A laser cutter's bed has two hollow side walls that carry the bridge rails and also draw off the cutting fume, and this part stands across the hollow every 896 mm to keep it square. The hollow is 260 mm wide between its side plates and 570 mm high between its sole and top bars; fume must pass lengthwise, and at the rear a 160 mm pipe with a 144 mm bore is welded to the last of these parts, its axis 265 mm above the sole and midway between the side plates. Moving masses push the wall's top sideways with up to 1.5 kN, the air carries hot dust, and 240 are needed a year.

The part has to close a 260 x 570 rectangle against shear and still leave a way for the fume. A plate with one round hole does both. The hole is 144 mm, the bore of the extraction pipe, and sits on its axis, so the last rib makes no step in the flow and gives the pipe a face to be welded to.

That leaves 58 mm of plate on each side of the hole. At 20 mm thickness these strips have 2320 mm², so the full 1.5 kN gives 0.65 MPa of shear. Strength is no issue; the thickness gives a stiff edge for fillet welds to sole and wall.

Laser cutting from S235 plate gives outline and hole in one step, with square corners that set the wall plate upright during welding. All ribs are alike, so the order along the bed doesn't matter.

The part in CadQuery (millimetres):

```python
"""Bed rib. The origin is the middle of its front face, 285 above the sole; y points up and z to the rear."""

import cadquery as cq

PLATE = 20
BED_TOP = 900
BED_CLEAR = 270
BED_BAR_W, BED_BAR_H = 300, 30
DUCT_W, DUCT_WALL = 160, 8
BED_Z0 = BED_CLEAR + BED_BAR_H
WALL_H = BED_TOP - BED_BAR_H - BED_Z0
DUCT_DROP = 20

result = (
    cq.Workplane("XY")
    .rect(BED_BAR_W - 2 * PLATE, WALL_H)
    .moveTo(0, -DUCT_DROP)
    .circle(DUCT_W / 2 - DUCT_WALL)
    .extrude(PLATE)
)
```
